- Front wall of a small teaching robot, 60 x 60 mm outside. It holds the ultrasonic ranger, and children should see a friendly face in it.
- Datum: x from the centreline, to the right as seen from the front; h up from the body's underside.
- Ranger: two cans, 16 mm across, at x ±13, h 40, which must look out through the wall. Its board has holes for M2 screws at (±20.5, 31.5) and (±20.5, 48.5); two screws are enough.
- Floor and lid, 3 mm thick: gaps 12.1 mm wide and 3 mm deep at x ±12.
- Side walls, 3 mm thick: gaps 10.9 mm high and 3 mm deep at h 19.2 and 40.8. M2 nuts lie behind them at x ±28.1.
- Load: the ranger's few grams, and knocks in a dry classroom.
- 300 a year, without tooling.

The ranger already supplies the eyes, so the plate only has to frame them and add a mouth. Both are through-cuts in a flat sheet, which a laser makes without tooling. The neighbours' gaps are 3 mm deep, so 3 mm MDF ends flush.

The eye holes are 16.4 mm, 0.2 mm clear all round the cans, with 9.6 mm of wood between them. Two ranger screws sit on a diagonal, upper right and lower left. The upper hole keeps 2 mm of wood to its eye.

The mouth is a 4.5 mm slot on a 19 mm radius, over 67 degrees. It rises higher on one side, as a crooked smile. Its lowest edge is 11 mm above the underside, so 8 mm of wood remains above the joint's notches.

Tabs are 11.9 mm wide below and above, and 10.7 mm high at the sides, which gives 0.2 mm of play in each gap. Four 2.2 mm holes meet the nuts and leave 0.8 mm of wood at the edge.

The model, in CadQuery:

```python
"""Face plate."""

import math

import cadquery as cq

SHEET = 3
WIDTH = 60
HEIGHT = 60
PLAY = 0.2  # of each finger in its gap
FINGER_X = WIDTH / 5
FINGER_Z = (HEIGHT - 2 * SHEET) / 5
M2_HOLE = 2.2
EDGE_WEB = 0.8  # the least that the beam leaves whole, which sets the box screws 0.4 in from the middle of the side plates
EDGE_SCREW_X = WIDTH / 2 - EDGE_WEB - M2_HOLE / 2
END_SCREW_H = (HEIGHT / 2 - FINGER_Z, HEIGHT / 2 + FINGER_Z)
EYE_D, EYE_PITCH, EYE_H = 16.4, 26, 40
RANGER_SCREWS = ((20.5, 8.5), (-20.5, -8.5))  # from the middle of the eyes
SMILE_R, SMILE_H, SMILE_WIDE, SMILE_START, SMILE_ARC = 19, 32.5, 4.5, 222, 67
SIDES = (1, -1)  # right, left, as seen from the front


def end_plate():
    """The plate with its fingers and the four box screws' holes in its side tabs: x across, y up."""
    middle = (0, HEIGHT / 2, 0)
    gaps_x = (
        cq.Workplane("XY", origin=middle)
        .rarray(2 * FINGER_X, HEIGHT, 3, 2)
        .rect(FINGER_X + PLAY / 2, 2 * SHEET)
        .extrude(SHEET)
    )
    gaps_z = (
        cq.Workplane("XY", origin=middle)
        .rarray(WIDTH, 2 * FINGER_Z, 2, 3)
        .rect(2 * SHEET, FINGER_Z + PLAY / 2)
        .extrude(SHEET)
    )
    screws = (
        cq.Workplane("XY")
        .pushPoints([(side * EDGE_SCREW_X, h) for side in SIDES for h in END_SCREW_H])
        .circle(M2_HOLE / 2)
        .extrude(SHEET)
    )
    return (
        cq.Workplane("XY")
        .box(WIDTH, HEIGHT, SHEET, centered=(True, False, False))
        .cut(gaps_x)
        .cut(gaps_z)
        .cut(screws)
    )


def smile_point(radius, angle, along=0):
    """A point at an angle round the smile's centre, moved along the tangent."""
    a = math.radians(angle)
    return (
        radius * math.cos(a) - along * math.sin(a),
        SMILE_H + radius * math.sin(a) + along * math.cos(a),
    )


eyes = (
    cq.Workplane("XY", origin=(0, EYE_H, 0))
    .pushPoints([(side * EYE_PITCH / 2, 0) for side in SIDES])
    .circle(EYE_D / 2)
    .extrude(SHEET)
)
ranger_screws = (
    cq.Workplane("XY", origin=(0, EYE_H, 0))
    .pushPoints(RANGER_SCREWS)
    .circle(M2_HOLE / 2)
    .extrude(SHEET)
)

half = SMILE_WIDE / 2
smile_mid = SMILE_START + SMILE_ARC / 2
smile_end = SMILE_START + SMILE_ARC
smile = (
    cq.Workplane("XY")
    .moveTo(*smile_point(SMILE_R + half, SMILE_START))
    .threePointArc(smile_point(SMILE_R + half, smile_mid), smile_point(SMILE_R + half, smile_end))
    .threePointArc(smile_point(SMILE_R, smile_end, half), smile_point(SMILE_R - half, smile_end))
    .threePointArc(smile_point(SMILE_R - half, smile_mid), smile_point(SMILE_R - half, SMILE_START))
    .threePointArc(smile_point(SMILE_R, SMILE_START, -half), smile_point(SMILE_R + half, SMILE_START))
    .close()
    .extrude(SHEET)
)

result = end_plate().cut(eyes).cut(ranger_screws).cut(smile)
```
